Both legs of a 205 mm toy robot hang on this one part, which is shut into the pelvis between two trunk halves. Datum: its middle, x across, y rearward, z up; mm.

- Leg sockets grip balls of 8.4 diameter, centred at x = ±18.5. The sockets are ABS and rub on them in every pose.
- Each leg swings 88° forward, 42° back and 30° outward, and twists 22° either way.
- Pelvis: outside faces at x = ±8.2, walls 1.5 thick, trunk seam at y = 0. The openings in the walls will be cut to suit, up to 7 deep × 5 high. The cavity between has room for 8 in height. In each trunk half two ribs cross it, at z = ±3, and end at y = ±1.
- It must neither turn nor slide out.
- Load: 40 N on one ball, in any direction across the axle.
- 100,000 a year.

The load bends the part most where it leaves the pelvis, 10.3 mm inside the ball's centre. A rounded bar 5.4 mm deep and 4 mm high has a section modulus of about 12.1 mm³ there, so 40 N gives 40 × 10.3 / 12.1 = 34 MPa. Acetal carries that and runs well against ABS sockets.

Outside the pelvis the bar tapers to round necks of 3.9 mm, which leave the legs room to swing. The lever is only about 4 mm there, and the stress 28 MPa.

A flat blade, 12.8 × 2 × 7 mm, sits at the middle. Shut in between the ribs of the trunk halves, it stops the axle from turning. It has 0.3 mm at each end before it meets the pelvis walls, so the axle can't slide out.

It is injection moulded with the parting through the axis. Solid 8.4 mm balls would sink as they cool, so each is slotted from front and back down to a 2.4 mm web.

CAD program (CadQuery, mm):

```python
"""Hip axle."""

import cadquery as cq

RIB = 1.2
HIP_BALL = (8.4, 3.9)
HIP = (18.5, 0, 1.5)
HIP_ROD, HIP_ROD_X = (5.4, 4), 13       # depth and height of the axle, and where it tapers to its necks
HIP_BLADE = (12.8, 2, 7)


def ball_end(x, d):
    """A ball at x on the X axis, slotted from both sides along Y to keep its wall even."""
    ball = cq.Workplane("YZ", origin=(x, 0, 0)).sphere(d / 2)
    core = cq.Workplane("XZ", origin=(x, d / 2, 0)).rect(1.6, 2 * d).extrude(d / 2 - RIB, taper=2)
    return ball, [core, core.mirror("XZ")]


def hip_rod():
    half, high = (size / 2 for size in HIP_ROD)
    return [(-half, 0.05 - high), (0, -high), (half, 0.05 - high), (half, high - 0.05), (0, high), (-half, high - 0.05)]


def make_hip_axle():
    """A flattened rod with a ball at each end; the blade at its middle is shut in between ribs of the pelvis."""
    neck, wide = HIP_BALL[1] / 2, HIP_ROD[0] / 2 + 0.6
    taper = [(HIP_ROD_X - 1, wide), (HIP_ROD_X + 2, neck - 0.3)]
    envelope = (
        cq.Workplane("XY")
        .polyline([(-taper[1][0], 0), *[(-x, r) for x, r in taper[::-1]], *taper, (taper[1][0], 0)])
        .close()
        .revolve(360, (0, 0, 0), (1, 0, 0))
    )
    axle = (
        cq.Workplane("YZ")
        .polyline(hip_rod())
        .close()
        .extrude(HIP[0], both=True)
        .edges("|X")
        .edges("<Y or >Y")
        .fillet(1.2)
        .intersect(envelope)
        .union(cq.Workplane("XY").box(*HIP_BLADE))
    )
    for s in (-1, 1):
        ball, cores = ball_end(s * HIP[0], HIP_BALL[0])
        post = (
            cq.Workplane("YZ")
            .workplane(offset=s * (HIP_ROD_X - 1))
            .circle(neck)
            .extrude(s * (HIP[0] - HIP_ROD_X + 1))
        )
        axle = axle.union(post).union(ball)
        for core in cores:
            axle = axle.cut(core)
    return axle


result = make_hip_axle()
```
